This shaft takes a gearmotor's torque through a freezing cylinder to a stirrer. Its front end sits in sugary drink, and the stirrer is pulled off forwards by hand every night; the shaft must then stay put, within 1 mm.

Distances are from the rear bearing's back face. That bearing has a 12.0 mm bore, from 0 to 20 mm in front. The front bearing has a 12.1 mm bore, from 292 to 312 mm in front. A rubber seal grips the shaft from 317 to 326 mm. The stirrer's socket runs from 326 to 357.2 mm, where it is closed. The gearmotor's socket lies 25 to 42 mm behind. Both sockets are 12.15 mm round with two flats 7.2 mm apart. The shaft is free between the rear bearing and the gearmotor.

It turns at 32 rpm, with up to 8 N m. We need 6,000 a year, two for each machine.

Drink and nightly washing call for stainless steel, and 304 is strong enough. I cut 12 mm bar to 398 mm and grind it to 11.94 mm, to run in both bearings.

Two flats, 7 mm apart, drive each end: 18 mm long for the gearmotor and 31.5 mm for the stirrer. The front ones run 1.5 mm past the socket's mouth, so it can't jam on their ends, and the rest of the seal still grips round shaft. The flats are the weakest section. Taken as a 7 x 11 mm bar, they carry about 64 MPa at 8 N m.

A groove of 11.5 mm diameter, 1.1 mm wide, starts 0.3 mm behind the rear bearing. It takes a standard 12 mm circlip, which stops the shaft when the stirrer is pulled. Chamfers of 1 mm guide both ends into their sockets.

CAD program (CadQuery, mm):

```python
"""Shaft. A circlip behind the rear bearing keeps it in when auger and seal are pulled off.

The rear bearing's back face lies at y = 132; the front end points to -Y.
"""

import cadquery as cq

TUBE_END = 126
RING_HEAD = 6
SHAFT_D, SHAFT_PLAY, SHAFT_Y, FLATS, FLAT_LONG, SHAFT_CHAMFER = 12, 0.06, (-224, 174), 7, (31.5, 18), 1  # flats for the auger and the gearmotor
CLIP_Y, CLIP_GROOVE = TUBE_END + RING_HEAD + 0.3, (11.5, 1.1)  # for circlip DIN 471 12 x 1

(y0, y1), r, c = SHAFT_Y, (SHAFT_D - SHAFT_PLAY) / 2, SHAFT_CHAMFER

shaft = (
    cq.Workplane("XY")
    .polyline([
        (0, y0),
        (SHAFT_D / 2 - c, y0),
        (r, y0 + c),
        (r, CLIP_Y),
        (CLIP_GROOVE[0] / 2, CLIP_Y),
        (CLIP_GROOVE[0] / 2, CLIP_Y + CLIP_GROOVE[1]),
        (r, CLIP_Y + CLIP_GROOVE[1]),
        (r, y1 - c),
        (SHAFT_D / 2 - c, y1),
        (0, y1),
    ])
    .close()
    .revolve(360, (0, 0), (0, 1))
)

x = (FLATS / 2 + SHAFT_D) / 2
for a, b in ((y0, y0 + FLAT_LONG[0]), (y1 - FLAT_LONG[1], y1)):
    flats = (
        cq.Workplane("XY")
        .pushPoints([(-x, (a + b) / 2), (x, (a + b) / 2)])
        .box(SHAFT_D - FLATS / 2, b - a, 2 * SHAFT_D)
    )
    shaft = shaft.cut(flats)

result = shaft
```
